Between the bonnet and the rear box of an orchard machine, a cover bridges the fuel tank. Datum: sprocket axis (x forward), middle plane, ground (z up), in mm.

- The rear box ends at x 390, and the bonnet begins at x 618.
- Four bosses with M8 threads, two a side, at x 425 and 505, z 505. Their faces are 301 from the middle.
- The tank's top is at z 816 and reaches 195 to each side.
- The filler cap, 78 in diameter, stands in the middle at x 508 and is turned by hand. A plastic lid, 176 in diameter, is glued on top of it, with its rim at z 860.
- Rain should run off, and branches should slide over it.
- Operators lean on it with about 300 N.
- It comes off with hand tools.
- 300 a year.

The shape curves only one way, so one strip of 2 mm S235 does it without a forming tool. It is laser cut and brushed, and then shoulders and crown are rolled.

The strip is 220 mm long and leaves 4 mm to each neighbour. Its sides are flat and stand 303 mm from the middle, with their inner faces on the bosses. Four 9 mm holes take the screws.

The crown has a 1,500 mm radius, which sheds water. It hardly stiffens the sheet, as the tall sides give way outward. A hand in the middle leans on the lid, which the tank carries. Beside the lid, 130 mm from the middle, 300 N bend the sheet with about 22 N m, if it is reckoned as a frame hinged at the screws. Its section modulus is 220 x 2² / 6 = 147 mm³, so the stress is about 150 N/mm², and S235 yields at 235. The sheet sags there by about 12 mm, of the 30 mm down to the tank. Over the tank's outer corners the unloaded crown still leaves about 23 mm. The shoulders have a 55 mm radius, so that branches slide off.

A 96 mm hole leaves 9 mm round the filler cap, and the cap's lid keeps the rain out of it, 5 mm above the sheet. The sides reach down to about z 446 to 468, but over the front 76 mm their edge sweeps up from z 525 to z 597 in a 72 mm radius.

The model, in CadQuery:

```python
"""Saddle."""

import math
import cadquery as cq

EDGE_BREAK, SCREW_HOLE_MAX = 0.3, 26  # cut edges that a hand meets are brushed on both sides, but for holes up to that size
FUEL_AT = (508, 0)
PANEL_T = 2
SADDLE_X, SADDLE_Y, SADDLE_SHOULDER, SADDLE_RIDGE, SADDLE_RADII = (394, 614), 303, 824, 872, (55, 1500)
SADDLE_FOOT, SADDLE_SCREWS, FILLER_HOLE_D = [(SADDLE_X[0], 446, 4), (538, 468, 4), (538, 597, 72), (SADDLE_X[1], 597)], [(425, 505), (505, 505)], 96

CLEARANCE = {3: 3.4, 4: 4.5, 5: 5.5, 6: 6.6, 8: 9, 10: 11, 12: 13.5, 14: 15.5, 16: 17.5, 20: 21}


def saddle_form(offset):
    """The full body under the sheet's middle surface, grown by the offset."""
    half = SADDLE_Y - PANEL_T / 2
    slope = (SADDLE_RIDGE - SADDLE_SHOULDER) / half
    side = half + offset
    ridge = SADDLE_RIDGE + offset * math.hypot(1, slope)
    shoulder = ridge - slope * side
    return (
        cq.Workplane("YZ", origin=(SADDLE_X[0], 0, 0))
        .polyline([(side, 400), (side, shoulder), (0, ridge), (-side, shoulder), (-side, 400)])
        .close()
        .extrude(SADDLE_X[1] - SADDLE_X[0])
        .edges("|X").edges(">>Z[-2]").fillet(SADDLE_RADII[0] + offset)
        .edges("|X").edges(">Z").fillet(SADDLE_RADII[1] + offset)
    )


def saddle_blank():
    # side view, with the screw holes
    side_view = (
        cq.Workplane("XZ", origin=(0, SADDLE_Y + 5, 0))
        .polyline([corner[:2] for corner in SADDLE_FOOT] + [(SADDLE_X[1], 900), (SADDLE_X[0], 900)])
        .close()
        .pushPoints(SADDLE_SCREWS)
        .circle(CLEARANCE[8] / 2)
        .extrude(2 * (SADDLE_Y + 5))
    )
    for x, z, radius in SADDLE_FOOT[:3]:
        side_view = side_view.edges("|Y").edges(cq.selectors.NearestToPointSelector((x, 0, z))).fillet(radius)

    filler_hole = cq.Workplane("XY", origin=(*FUEL_AT, 0)).circle(FILLER_HOLE_D / 2).extrude(900)
    return (
        saddle_form(PANEL_T / 2)
        .cut(saddle_form(-PANEL_T / 2))
        .intersect(side_view)
        .cut(filler_hole)
    )


def is_rim(edge):
    """Not an edge across the thickness, a bend line over the full width or a screw hole."""
    across = edge.Length() < 1.5 * PANEL_T
    bend_line = edge.BoundingBox().xlen > SADDLE_X[1] - SADDLE_X[0] - 1
    screw_hole = edge.IsClosed() and edge.Length() <= math.pi * SCREW_HOLE_MAX
    return not (across or bend_line or screw_hole)


result = saddle_blank().edges().filter(is_rim).chamfer(EDGE_BREAK)
```
